Standing on a pump's deck among oil mist and splashes, this housing encloses a 230 V motor and carries the controls, so it must not feed a flame. From the middle of its lower rim (x right, y rearward, z up), it meets a 124 x 97 mm plinth with M4 threads at (0, -53) and (±56.5, 53), and a motor centred at (-5.5, 7), with a 70 mm square flange up to z = 2, a 69 mm round body up to z = 63 and, centred on top, a capacitor box 42 mm wide and 28 mm deep that reaches z = 78. A 92 x 68 x 0.28 mm keypad film sits on the front at z = 49.5 with a 90 x 66 mm display board behind it, a 92 x 62 mm power board lies above the motor under a removable cover, and an M16 conduit gland enters the left wall at y = 25, z = 73, with an 8 mm cable to be clamped; we build 8,000 a year.

Flame-retardant ABS, injection moulded, insulates the mains and forms the power board's screw posts in the same shot. Walls are 3 mm with 0.6° of draft.

A roof with its underside at z = 85 clears the motor by 7 mm and makes a separate wiring floor above it. Three 9 x 23 mm lead holes, a 32 x 11 mm slot for the machine's cores and the cable-tie slots all lie in the line of draw. The holes' upper edges are rounded 1 mm where wires bend over them.

By the gland, the roof opens into a well with a shelf and screw post, so a clip can take the cable's pull. The front recess is as deep as the film, which lies flush and hides the countersunk board screws. The front openings and the gland hole need slides.

A lip stands 2.5 mm above the rim, inside the cover's seam, to place the cover and stop splashes.

CAD program (CadQuery, mm):

```python
"""Housing."""

from math import radians, tan
import cadquery as cq


def corners(x, y):
    return [(-x, -y), (-x, y), (x, y), (x, -y)]


M16_FINE = (16, 1.5)
FILM_T = 0.28  # self-adhesive polyester
HOUSING_W = 124
HOUSING_D = 97
HOUSING_H = 91
HOUSING_R = 10
HOUSING_WALL = 3
HOUSING_DRAFT = 0.6
LUGS, LUG_D, LUG_H = [(0, -53), (-56.5, 53), (56.5, 53)], 10, 5
GLAND_Y, GLAND_Z = 25, 73
CLIP_X = -42
CLIP_D = 8
CLIP_W = 10
CLIP_T = 1.2
CLIP_REACH = 12
SHELF_T = 2.6
CLIP_Z = GLAND_Z - CLIP_D / 2 - CLIP_T
COVER_WALL = 2.4
COVER_SCREWS = [(-55, 0), (55, 0)]
RECESS_W = 10
LIP_W, LIP_H = 1.8, 2.5
TOP_SHRINK = HOUSING_H * tan(radians(HOUSING_DRAFT))
ROOF_Z, BOARD_POST, COVER_POST = HOUSING_H - 3, (6, 8.5, 2.3), (7, 12, 2.8)  # the wiring space's floor; diameter, length and pilot of the posts
PANEL_W, PANEL_H, PANEL_R, PANEL_Z, PANEL_DEPTH = 92, 68, 5, 49.5, FILM_T
WINDOWS = [(-18.5, 11), (18.5, 11)]
PANE, PANE_T, PANE_AT = (74, 30, 4), 0.5, (0, WINDOWS[0][1])
DISPLAY_W = 30
DISPLAY_H = 16
DISPLAYS = [(x, 7.5) for x, _ in WINDOWS]
LAMPS = [(-11, 19.5), (18.5, 19.5)]
KEY_W = 12
KEY_H = 10
KEY_R = 2
KEYS = [(18.6 * (k - 1.5), -15) for k in range(4)]
DISPLAY_SCREWS = corners(40.5, 27)
POWER_Y = -3
POWER_SCREWS = [(-42, -27), (-42, 8), (42, 27), (42, -27)]
POWER_LIFT = 3.5
POWER_REST = (-27, 26)  # bears the board under the mains terminals
MAINS_HOLE, MAINS_HOLE_AT, HOLE_EDGE = (32, 11, 4), (-22, 35), 1
LEAD_HOLE, LEAD_HOLES = (9, 23, 3.5), [(-51, -30), (51, -30), (51, 30)]  # each passes a JST XH 6 housing
TIE_Y, TIE_BAR, TIE_SLOT = 39, 3, (4, 2, 0.5)  # for 2.5 mm cable ties
LEVEL_TIE, LINK_TIE, MOTOR_TIE, EARTH_TIE = (-33, -TIE_Y), (35, -TIE_Y), (28, TIE_Y), (0, TIE_Y)
HOUSING_LEAN = tan(radians(HOUSING_DRAFT))
PANEL = cq.Location((0, -HOUSING_D / 2 + PANEL_Z * HOUSING_LEAN, PANEL_Z), (1, 0, 0), 90 - HOUSING_DRAFT) * cq.Location((0, 0, -PANEL_DEPTH))
LEFT_WALL = cq.Location((-HOUSING_W / 2, 0, 0), (0, 1, 0), HOUSING_DRAFT - 90) * cq.Location((0, 0, 0), (0, 0, 1), -90)


def turned(*profile):
    """A solid of revolution about z, from (radius, z) points."""
    return cq.Workplane("XZ").polyline(profile).close().revolve(360, (0, 0, 0), (0, 1, 0))


def cone(d, height, draft):
    """A drafted boss or core pin of diameter d at z = 0; a negative height points down."""
    return turned((0, 0), (d / 2, 0), (d / 2 - abs(height) * tan(radians(draft)), height), (0, height))


def rounded(w, h, r, places=((0, 0),)):
    """Rectangles with rounded corners, centred on the given places."""
    return cq.Sketch().push(places).rect(w, h).reset().vertices().fillet(r).reset()


def prism(sketch, z, height, taper=0):
    """A sketch extruded from height z; a negative height points down."""
    return cq.Workplane("XY", origin=(0, 0, z)).placeSketch(sketch).extrude(height, taper=taper)


def housing_outline(inset):
    return rounded(HOUSING_W - 2 * inset, HOUSING_D - 2 * inset, HOUSING_R - inset)


def lug(x, y, height, draft):
    """A round-nosed lug on the front or rear wall, standing on z = 0."""
    nose = cq.Workplane("XY").slot2D(10 + LUG_D, LUG_D, 90).extrude(height, taper=draft)
    return nose.translate((x, y - 5 * y / abs(y), 0))


def housing_body(inset, height):
    return prism(housing_outline(inset), 0, height, HOUSING_DRAFT)


def panel_core():
    """The overlay's recess and all the holes in it."""
    depth = PANEL_DEPTH - HOUSING_WALL - 0.2
    core = (
        prism(rounded(PANEL_W + 0.6, PANEL_H + 0.6, PANEL_R + 0.3), 0, 2)
        .union(prism(rounded(PANE[0] + 0.4, PANE[1] + 0.4, PANE[2] + 0.2, [PANE_AT]), 0, -PANE_T))
        .union(prism(rounded(DISPLAY_W + 1.2, DISPLAY_H + 1.2, 0.8, DISPLAYS), 0, depth, 2))
        .union(cq.Workplane("XY").pushPoints(LAMPS).circle(1.8).extrude(depth, taper=2))
        # room for the film to flex
        .union(prism(rounded(KEY_W + 4, KEY_H + 4, KEY_R + 2, KEYS), 0, depth, 2))
        .union(cq.Workplane("XY").pushPoints(DISPLAY_SCREWS).circle(1.7).extrude(depth, taper=2))
    )
    for x, y in DISPLAY_SCREWS:
        core = core.union(cone(6.72, -1.8, 45).translate((x, y, 0)))
    return cq.Workplane(obj=core.val().moved(PANEL))


def gland_core():
    pin = cone(M16_FINE[0] + 0.7, -HOUSING_WALL - 1.2, 2)
    return cq.Workplane(obj=pin.val().moved(LEFT_WALL * cq.Location((-GLAND_Y, GLAND_Z, 1))))


LIP_INSET = TOP_SHRINK + COVER_WALL + 0.1
WELL_X, WELL_Y = (LIP_INSET + LIP_W + 0.2 - HOUSING_W / 2, CLIP_X + 11), (GLAND_Y - 7, HOUSING_D / 2 - LIP_INSET - LIP_W - 0.2)


def cable_well():
    """Opens the wiring space down to the gland and the cable's clip."""
    middle = (sum(WELL_X) / 2, sum(WELL_Y) / 2)
    outline = rounded(WELL_X[1] - WELL_X[0], WELL_Y[1] - WELL_Y[0], 5, [middle])
    return prism(outline, ROOF_Z, CLIP_Z - ROOF_Z, HOUSING_DRAFT)


def make_housing():
    ceiling = ROOF_Z - HOUSING_WALL
    housing = housing_body(0, HOUSING_H)
    for x, y in LUGS:
        housing = housing.union(lug(x, y, LUG_H, 1.5))
    housing = housing.cut(housing_body(HOUSING_WALL, ceiling))
    housing = housing.edges(
        cq.selectors.BoxSelector((-HOUSING_W, -HOUSING_D, ceiling - 0.1), (HOUSING_W, HOUSING_D, ceiling + 0.1))
    ).fillet(1)
    housing = housing.cut(prism(housing_outline(TOP_SHRINK + HOUSING_WALL + 0.4), ROOF_Z, HOUSING_H - ROOF_Z, -2))
    for x, y in LUGS:
        housing = housing.cut(cone(4.6, -LUG_H, 1).translate((x, y, LUG_H)))

    # wire openings, rounded where the wires turn onto the roof
    housing = housing.cut(prism(rounded(*MAINS_HOLE, [MAINS_HOLE_AT]), ceiling, HOUSING_WALL, 1))
    housing = housing.cut(prism(rounded(*LEAD_HOLE, LEAD_HOLES), ceiling, HOUSING_WALL, 1))
    housing = housing.edges(
        cq.selectors.BoxSelector((-56.5, -43, ROOF_Z - 0.1), (56.5, 43, ROOF_Z + 0.1), boundingbox=True)
    ).fillet(HOLE_EDGE)

    # a bar between two slots for each cable tie
    slots = [
        (x, y + side * (TIE_BAR + TIE_SLOT[1]) / 2)
        for x, y in (LEVEL_TIE, LINK_TIE, MOTOR_TIE, EARTH_TIE)
        for side in (-1, 1)
    ]
    housing = housing.cut(prism(rounded(*TIE_SLOT, slots), ceiling, HOUSING_WALL, 1))

    # a shelf for the cable's clip
    shelf = (
        cq.Workplane("XY", origin=(CLIP_X, WELL_Y[0] - SHELF_T, ROOF_Z))
        .rect(CLIP_W + 0.5, HOUSING_D / 2 - HOUSING_WALL - WELL_Y[0] + SHELF_T + 1, centered=(True, False))
        .extrude(CLIP_Z - SHELF_T - ROOF_Z, taper=HOUSING_DRAFT)
    )
    housing = housing.union(shelf).cut(cable_well())
    clip_at = (CLIP_X, GLAND_Y + CLIP_REACH, CLIP_Z)
    housing = housing.union(cone(COVER_POST[0], -COVER_POST[1], 1).translate(clip_at))
    housing = housing.cut(cq.Workplane("XY", origin=clip_at).circle(COVER_POST[2] / 2).extrude(-COVER_POST[1]))

    for places, (d, length, pilot) in (
        ([(x, POWER_Y + y, ROOF_Z + POWER_LIFT) for x, y in POWER_SCREWS], BOARD_POST),
        ([(x, y, HOUSING_H) for x, y in COVER_SCREWS], COVER_POST),
    ):
        for place in places:  # screw posts
            post = turned((0, 0), (d / 2, 0), (d / 2 + 0.2, -5), (d / 2 - 0.1, -length), (0, -length))
            housing = housing.union(post.translate(place))
            housing = housing.cut(cq.Workplane("XY", origin=place).circle(pilot / 2).extrude(-length))
    housing = housing.union(cone(3, POWER_LIFT, 2).translate((*POWER_REST, ROOF_Z)))

    # a lip that places the cover and stops splashes at the seam
    lip = (
        housing_outline(LIP_INSET)
        .face(housing_outline(LIP_INSET + LIP_W), mode="s")
        .rect(HOUSING_W, RECESS_W + 2 * COVER_WALL + 1, mode="s")
    )
    housing = housing.union(prism(lip, ROOF_Z, HOUSING_H + LIP_H - ROOF_Z, 3))
    return housing.cut(panel_core()).cut(gland_core())


result = make_housing()
```
